One half of the body of a small landing-leg actuator receives the whole mechanism from above and closes against a second half at Z 0; 30,000 are needed a year. With X from the front end and Y from the outer mounting face, it carries a 4.9 mm pivot at X 20.5, Y 9 (ends 8.2 mm from Z 0), a screw along Y 18, and a 12 mm motor, 10 mm over its flats, from X 47 to 62. The nut's pin, 3.2 mm over its flats and reaching 7.2 mm from Z 0, slides from X 10 to 31 and must not turn; a 33.8 x 8.4 x 0.6 mm board stands at X 4.8, Y 23, and a 3 mm flange screws on in front of Y 3. A spare mounting plate can be screwed to the back, at Y 26, through four holes on 20 x 13 mm about X 18.5 and Z 0. In a landing the two halves share 100 N across the pin, or 210 N at the pivot and 220 N from the leg's hinge block on a stop at X 14.7. The bay is 75 mm long and 30 mm deep, and dusty.

Every seat must open toward Z 0, so the half is injection moulded in PA6-GF30 with its pull along the pivot. The pivot bore and pin groove then come straight from the core; the pilots in the flange side and in the back need side cores.

The side wall beside the hinge is 2.45 mm thick, to give the pivot and pin something to bear on. The groove is 3.3 mm wide, 0.1 over the pin's flats, and stops the nut turning. It leaves 0.85 mm of wall beyond the pin's end. The stop is a ledge from Y 3 to Y 5, backed by the flange-side wall: 220 N over 2 x 11 mm, shared with the other half, is 10 MPa.

Seats for pin and board have lead-ins, because the works are lowered in as a unit. A 5 mm dowel stands taller than the board's upper edge, so the other half is guided before it meets the board.

CAD program (CadQuery, mm):

```python
"""Lower case."""

import cadquery as cq
from math import cos, radians, sin, tan

draft = 1
core_draft = 0.6
shut_draft = 4
wall, root_r, lead_in = 1.2, 0.2, 0.3
flange_l = 33
flange_t = 3
flange_screws = [(2.6, 5.5), (27, 8.4)]
flange_pilot_d = 1.6
pilot_l, pilot_point = 5, 0.8
flange_peg = (11.5, 4)
peg_d, peg_l, peg_play = 2, 2, 0.15
back_x, back_l, back_w = 18.5, 20, 13  # the spare plate's small holes; the case's back takes the same pattern
length, depth, case_half = 67, 26, 8.2
case_corner_r, case_edge_r, throat_r = 2.5, 0.8, 4
blend_x, neck_x, gearbox_x = 32, 38, 43
tail_face, tail_y, tail_r = 12.8, 18.8, 7.5
bulge_y, bulge_r = 19.3, 7.9
boss_r, boss_end = 2.4, 16
window_l, window_w = 15, 7.4
lead_y, lead_grip = 23.9, 0.88  # the tapered exit squeezes the lead's cores by 12 to 23%
case_screws = [(2.5, 23.4, 6.3), (7.5, 6.2, 6.3), (34.2, 14.6, 6.3), (64.7, 16.1, 5)]
case_screw_l, tail_screw_l = 12, 10  # over two diameters of full thread in the lower half
case_pilot_d = 1.28
dowel_at, dowel_d, dowel_l = (2.5, 13.2), 1.8, 5  # taller than the board stands, so that it enters first
tongue_y, tongue_w, tongue_l = 20.7, 2.4, 1.5
pivot_x, pivot_y, swing = 20.5, 9, 90
hub_r = 5.8
swing_gap = 0.3
horn_heel, stop_l = (-12.3, 4.7), 2  # the horn's back meets the case at gear up, the flat top at gear down
pivot_d = 5
room_half = 5.75
axis_y = 18
crank = axis_y - pivot_y
lock_travel = 1.5  # at each end, with the trunnion standing
stroke = round(2 * (crank * tan(radians(swing / 2)) + lock_travel), 3)
pin_d = 4
pin_l = 14.4
pin_flats, groove_play = 3.2, 0.1
overrun = 0.3  # at each end of the pin's grooves, for braking
barrel_d = 5
barrel_w = 4.4
tip_x = 3.8
tip_d = 2
collar_d, collar_l = 4.4, 0.75
bearing_x = 37.2
buffer_gap = 0.75
buffer_room_d = 5.7
module = 0.3
pinion_teeth, wheel_teeth, shift = 8, 20, 0.55  # the pinions are shifted out, free of undercut, and the wheels in
tip_gap = 0.05
centres = module * (pinion_teeth + wheel_teeth) / 2
wheel_d = 2 * (centres - tip_gap) - module * (pinion_teeth + 2 * (shift - 1.25))
lay_angle = 33
lay_y, lay_z = axis_y + centres * sin(radians(lay_angle)), -centres * cos(radians(lay_angle))
output_w = 1.5
gear_plate_r, gear_plate_t, gear_plate_front, gear_plate_back = 6.2, 1, 4.2, 4.6
nose_d, floor_t, cup_r, cup_h = 8.6, 2.2, 5.1, 4
gear_gap, guard_t = 0.2, 0.7  # the guard walls the wires off from the layshaft wheel
motor_x, motor_d, motor_flats, can_l, cap_l = 47, 12, 10, 14.2, 0.8
motor_boss_d = 4
motor_boss_l = 0.7
motor_room = 0.3
terminal_w, terminal_z, terminal_l = 1.2, 3.8, 1.6
collar_x = bearing_x - buffer_gap - collar_l
gear_plate_x = motor_x - gear_plate_t
cup_x = gear_plate_x - cup_h
floor_x = cup_x - floor_t
output_x = cup_x + 0.35
wheel_x = output_x + output_w + 0.45
motor_end = motor_x + can_l + cap_l
gear_room_r = wheel_d / 2 + gear_gap
board_x, board_y, board_l, board_w, board_t = 4.8, 23, 33.8, 8.4, 0.6
parts_half, parts_y = 3.3, 25
channel_half, channel_y = 2.7, (22.4, 24.9)
lead_d = 1
lead_pitch = 1.05


def corners(x0, x1, y0, y1):
    return [(x0, y0), (x1, y0), (x1, y1), (x0, y1)]


def pocket(points, deep, radius=0, taper=core_draft):
    """A drafted pocket that rises from the parting face."""
    p = cq.Workplane("XY").polyline(points).close().extrude(deep, taper=taper)
    if radius:
        p = p.edges("not <Z").fillet(radius)
    return p


def trough(x0, x1, radius, y0=0, y1=depth, y=axis_y, z=0):
    """A round-bottomed seat along X, about an axis at height z, with drafted ends and flats."""
    spread = radius + (z + 1) * tan(radians(draft))
    return (
        cq.Workplane("YZ", origin=(x0 - 1, 0, 0))
        .moveTo(y - radius, z)
        .threePointArc((y, z + radius), (y + radius, z))
        .lineTo(y + spread, -1)
        .lineTo(y - spread, -1)
        .close()
        .extrude(x1 - x0 + 2)
        .intersect(pocket(corners(x0, x1, y0, y1), z + radius + 1))
    )


def mouth(x0, x1, y0, y1, z=0, radius=0):
    """The lead-in round a pocket that begins at height z."""
    flare = lead_in + 0.1
    sections = []
    for high, grow in [(-1, flare + (z + 1) * tan(radians(core_draft))), (z - 0.1, flare), (z + flare + 0.05, -0.15)]:
        s = cq.Sketch().rect(x1 - x0 + 2 * grow, y1 - y0 + 2 * grow)
        if radius:
            s = s.vertices().fillet(radius + grow)
        sections.append(s.moved(cq.Location(((x0 + x1) / 2, (y0 + y1) / 2, high))))
    return cq.Workplane("XY").placeSketch(*sections).loft(ruled=True)


def turned(*profile):
    """A solid of revolution about Z through (diameter, z) points."""
    return cq.Workplane("XZ").polyline([(d / 2, z) for d, z in profile]).close().revolve(360, (0, 0, 0), (0, 1, 0))


def tail_section(x, y0, y1, half, front_r, back_r):
    """Half a section across X: flat on top between a front and a back arc."""
    return (
        cq.Workplane("YZ", origin=(x, 0, 0))
        .moveTo(y0, -1)
        .lineTo(y1, -1)
        .lineTo(y1, half - back_r)
        .tangentArcPoint((-back_r, back_r))
        .lineTo(y0 + front_r, half)
        .tangentArcPoint((-front_r, -front_r))
        .close()
        .val()
    )


def case_skin(side):
    """The outside of a half, laid at +Z, as one solid: body, blend, neck, tail and screw boss. The lower half (side -1) bulges over the gears."""
    crown = 0.2
    body = (8, depth + 0.3, case_half + 0.1, 1.2, 1.2)
    tail, bulge = ((y - r - crown, y + r + crown, r, r, r) for y, r in ((tail_y, tail_r), (bulge_y, bulge_r)))
    neck = tail if side > 0 else bulge
    step = [] if side > 0 else [(motor_x - 0.3, *bulge), (motor_x + 0.2, *tail)]
    rows = [(blend_x, *body), (neck_x, 10.2, *neck[1:3], 6, neck[4]), (gearbox_x, *neck), *step, (length + 1, *tail)]
    envelope = (
        cq.Workplane("XY", origin=(0, 0, -1))
        .polyline([(-1, 0), (neck_x, 0), (neck_x, 9), (blend_x, 11), (blend_x, depth + 1), (-1, depth + 1)])
        .close()
        .extrude(case_half + 2)
        .union(cq.Workplane(obj=cq.Solid.makeLoft([tail_section(*row) for row in rows], True)))
    )
    boss = (
        cq.Workplane("XY", origin=(flange_screws[1][0], 0, case_half - 0.2))
        .moveTo(0, 1)
        .lineTo(boss_r, 1)
        .lineTo(boss_r, boss_end - boss_r)
        .tangentArcPoint((-boss_r, boss_r))
        .close()
        .revolve(360, (0, 0, 0), (0, 1, 0))
    )
    flange_room = cq.Workplane("XZ", origin=(0, flange_t, 0)).rect(2 * length + 2, 2 * length).extrude(flange_t)
    return (
        cq.Workplane("XY")
        .moveTo(0, 1)
        .lineTo(flange_l, 1)
        .lineTo(flange_l, tail_face - throat_r)
        .tangentArcPoint((throat_r, throat_r))
        .lineTo(length, tail_face)
        .lineTo(length, depth)
        .lineTo(case_corner_r, depth)
        .tangentArcPoint((-case_corner_r, -case_corner_r))
        .close()
        .extrude(case_half, taper=draft)
        .faces(">Z")
        .edges()
        .filter(lambda e: e.Center().x < case_corner_r or e.Center().y > depth - 1)
        .fillet(case_edge_r)
        .intersect(envelope)
        .union(boss)
        .cut(flange_room)
    )


def case_openings():
    """The strut's way out through the throat, and the motor's window, in the half at +Z."""
    return [pocket(corners(flange_l - 2, neck_x, 2, tail_face - 0.8), room_half, taper=shut_draft),
            pocket(corners(motor_x - 0.15, motor_x + window_l + 0.1, tail_face - 1, tail_face + 2), window_w / 2, taper=shut_draft)]


def swing_room():
    """The outline of the trunnion's room, with its two stops"""
    ledge, rib_x, pilot_floor = board_y - 0.9, collar_x - 0.5, depth - pilot_l - 0.5
    hub_wall, down_stop = pivot_x - hub_r - swing_gap, pivot_x - hub_r
    heel = cq.Vector(pivot_x, pivot_y) + cq.Vector(*horn_heel)
    back = (cq.Vector(down_stop, pivot_y) - heel).normalized()
    outer, inner = heel - back * 1.2, heel + back * stop_l
    return [(down_stop, 2), (33.3, 2), (33.3, 11.6), (32.55, 14.6), (32.5, 17), (rib_x, 17), (rib_x, ledge), (30.6, ledge), (30.6, pilot_floor), (29.1, pilot_floor),
            (24.5, board_y + 0.1), (15, board_y + 0.1), (15, ledge), (10.6, ledge), (10.6, pilot_floor), (outer.x, pilot_floor), (outer.x, outer.y),
            (inner.x, inner.y), (hub_wall, 8.7), (hub_wall, flange_t + stop_l + 1), (down_stop, flange_t + stop_l)]


def case_rooms():
    """The rooms and seats that the core hollows out of the half at +Z"""
    rib_x, thrust_x, shoulder_x = collar_x - 0.4, bearing_x - 0.1, cup_x + 0.1
    plate_y = (axis_y - gear_plate_front - 0.1, axis_y + gear_plate_back + 0.1)
    cradle_r, plate_seat_r = motor_d / 2 + 0.05, gear_plate_r + 0.05
    slope = tan(radians(core_draft))
    reach, side = stroke / 2 + overrun + pin_d / 2, (pin_flats + groove_play) / 2
    track = (pivot_x - reach, pivot_x + reach, axis_y - side, axis_y + side)
    groove = (
        cq.Workplane("XY", origin=(pivot_x, axis_y, 0))
        .placeSketch(cq.Sketch().rect(2 * reach, 2 * side + pin_l * slope).vertices().fillet(1.2))
        .extrude(pin_l / 2 + 0.15, taper=core_draft)
    )
    slot_x, slot_y = (board_x - 0.15, board_x + board_l + 0.15), (board_y - 0.09, board_y + board_t + 0.09)
    return [
        pocket(swing_room(), room_half, 0.3),
        groove,
        mouth(*track, room_half, 1.2),
        turned((0, -1), (barrel_d + 0.5, -1), (barrel_d + 0.4, barrel_w / 2 + 0.4), (0, barrel_w / 2 + 0.4)).translate((pivot_x + stroke / 2 + overrun, axis_y, 0)),
        pocket(corners(5.5, rib_x, axis_y - 1.8, parts_y), parts_half, 0.3),
        pocket(corners(*slot_x, *slot_y), board_w / 2 + 0.1),
        mouth(slot_x[0], 7, *slot_y),
        mouth(6.5, rib_x - 1, *slot_y, parts_half),
        pocket(corners(rib_x - 1, length - 1.5, *channel_y), channel_half),
        trough(tip_x - 0.5, 6, tip_d / 2),
        trough(rib_x - 0.2, bearing_x, collar_d / 2 + 0.2),
        trough(collar_x + collar_l - 0.2, bearing_x + 0.5, buffer_room_d / 2),
        trough(thrust_x, floor_x + 0.5, nose_d / 2 + 0.05),
        mouth(thrust_x, floor_x + 1, axis_y - 3.8, axis_y + 3.8),
        pocket(corners(thrust_x + 0.1, motor_x + 1, axis_y, channel_y[0] + 0.5), channel_half),
        trough(floor_x - 0.2, shoulder_x, plate_seat_r, *plate_y),
        trough(cup_x - 0.5, gear_plate_x + 0.3, cup_r + 0.1, plate_y[0] + 0.02, plate_y[1] - 0.02),
        trough(gear_plate_x - motor_room, motor_x + motor_room, plate_seat_r, *plate_y),
        trough(motor_x - 0.1, motor_end + motor_room, cradle_r, tail_face - 0.5, axis_y + motor_flats / 2 + 0.1),
        mouth(motor_end - 2, motor_end + motor_room, axis_y - 4.2, axis_y + 3),
        trough(motor_end - 0.5, motor_end + motor_boss_l + motor_room, motor_boss_d / 2 + 0.15),
        trough(motor_end - 2.5, length - 1.1, tail_r - 1.1, 19, channel_y[1] - 0.1, tail_y),
        pocket(corners(motor_end - 1, motor_end + terminal_l + motor_room, axis_y - terminal_w / 2 - 0.25, 20), terminal_z + 0.7, 0.4),
        pocket(corners(length - 2, length + 1, lead_y - lead_grip / 2, lead_y + lead_grip / 2), lead_pitch + lead_d / 2 + 0.1, taper=3),
        pocket(corners(wall + 0.1, 4.3, flange_t + wall, 10.6), 3.6, 0.5),
        pocket(corners(wall, 4.4, 9.2, 11.3), case_half - 1.6, 0.5),
        pocket([(wall, 15.1), (3.4, 15.1), (4.4, 14.1), (4.4, 13), (6.1, 13), (6.1, 15.4), (4.2, 15.9), (4.2, 20.8), (wall, 20.8)], case_half - 1.6, 0.4),
        pocket([(9.9, flange_t + wall), (13.2, flange_t + wall), (13.2, 8.2), (7.7, 11.9), (5.6, 11.9), (5.6, 8.6), (9.9, 8.6)], case_half - 1.6, 0.5),
        turned((0, 1), (pivot_d + 0.6, 1), (pivot_d + 0.6, room_half), (pivot_d, room_half + 0.3), (pivot_d, case_half), (0, case_half)).translate((pivot_x, pivot_y, 0)),
    ]


def core_pin(d, deep, point=0):
    """A blind hole along +Z with a lead-in at its mouth; over the length of its point it narrows to half."""
    end = [(d, deep - point), (d / 2, deep)] if point else [(d, deep)]
    return turned((0, -0.5), (d + 0.4, -0.5), (d + 0.4, 0), (d, lead_in), *end, (0, deep))


def peg(d, high):
    """A locating peg along +Z with a rounded root and a chamfered tip."""
    mid = root_r * (1 - cos(radians(45)))
    return (
        cq.Workplane("XZ")
        .moveTo(0, 0)
        .lineTo(d / 2 + root_r, 0)
        .threePointArc((d / 2 + mid, mid), (d / 2, root_r))
        .lineTo(d / 2, high - 0.3)
        .lineTo(d / 2 - 0.3, high)
        .lineTo(0, high)
        .close()
        .revolve(360, (0, 0, 0), (0, 1, 0))
    )


def flange_side_holes():
    """Pilots for the flange screws and the hole for its peg, in the half at +Z"""
    holes = [(*at, flange_pilot_d, pilot_l) for at in flange_screws] + [(*flange_peg, peg_d + peg_play, wall + 0.1)]
    return [core_pin(d, deep).rotate((0, 0, 0), (1, 0, 0), -90).translate((x, flange_t, z)) for x, z, d, deep in holes]


def back_side_holes():
    """Pilots and the peg hole for the spare plate, in the half at +Z"""
    holes = [(back_x + side * back_l / 2, flange_pilot_d, pilot_l, pilot_point) for side in (-1, 1)] + [(back_x, peg_d + peg_play, peg_l + 0.2)]
    return [core_pin(*sizes).rotate((0, 0, 0), (1, 0, 0), 90).translate((x, depth, back_w / 2)) for x, *sizes in holes]


def case_shell(side):
    p = case_skin(side)
    for room in case_rooms() + case_openings() + flange_side_holes() + back_side_holes():
        p = p.cut(room)
    return p


def make_lower_case():
    p = (
        case_shell(-1)
        .cut(trough(wheel_x - 0.4, gear_plate_x + 0.3, gear_room_r, y=lay_y, z=-lay_z))  # for the layshaft wheel
        .cut(pocket(corners(cup_x - 0.5, wheel_x, lay_y - 1.8, lay_y + 2.3), -lay_z + 1.8, 0.3))  # for its pinion
        .cut(pocket(corners(floor_x - 0.25, gear_plate_x + 0.4, lay_y, lay_y + gear_room_r + guard_t + 0.15), -lay_z + 0.15))  # for the guard
        .cut(pocket(corners(floor_x - 0.25, floor_x + 1, axis_y - 1.4, axis_y + 1.4), gear_plate_r + 0.3))  # for the housing's gate mark
    )
    for (x, y, seat), long in zip(case_screws, 3 * [case_screw_l] + [tail_screw_l]):
        p = p.cut(core_pin(case_pilot_d, long - seat + 0.6).translate((x, y, 0)))
    return (
        p.mirror("XY")
        .union(peg(dowel_d, dowel_l).translate((*dowel_at, 0)))
        .union(pocket(corners(length - 1.1, length, tongue_y - tongue_w / 2, tongue_y + tongue_w / 2), tongue_l))
    )


result = make_lower_case()
```
